The power receptacle of a motor needs a seal between its flange and the pedestal that it is screwed to.

- Flange: 57 mm square. The receptacle's 47.6 mm body passes from it into a 48.4 mm opening in the pedestal.
- Four round metal stops, 7 mm across, stand on the pedestal at the corners of a 44.45 mm square. The flange is screwed down on them, metal on metal, for earthing. They fix the gap at 1.2 mm.
- Keep out water at IP67, with oil mist and coolant outside.
- The seal must not show beyond the flange or get between flange and stops.
- 5,000 a year.

Since the stops fix the gap, the gasket's thickness alone sets how hard it seals. A 1.5 mm sheet in a 1.2 mm gap is squeezed by a fifth: enough to seal, without bending the flange between its screws. Nitrile rubber stands oil and coolant.

A flat shape like this is cut from sheet with a steel-rule die, which is cheap at this number. The outside is 56 mm square, 0.5 mm inside the flange all round, with rounded corners. The 48.4 mm hole matches the opening and leaves a band 3.8 mm wide at the middle of each side.

Four holes of 7.4 mm clear the stops by 0.2 mm all round, so no rubber is caught on them. Between these and the middle hole 3.5 mm of rubber remain, so the seal runs unbroken inside the screws, and water along a thread stays outside.

The part in OpenSCAD (millimetres):

```openscad
// Power gasket.

$fn = 96;

STOP_D = 7;
GASKET_T = 1.5;
POWER_FLANGE = 57;
POWER_PITCH = 44.45;
POWER_HOLE = 48.4;

module rounded_square(side, r) {
    offset(r = r)
        square(side - 2 * r, center = true);
}

module socket_flange(side, bore, pitch, hole) {
    difference() {
        rounded_square(side, side / 12);
        circle(d = bore);
        for (sx = [-1, 1], sy = [-1, 1])
            translate([sx * pitch / 2, sy * pitch / 2])
                circle(d = hole);
    }
}

linear_extrude(height = GASKET_T)
    socket_flange(POWER_FLANGE - 1, POWER_HOLE, POWER_PITCH, STOP_D + 0.4);
```
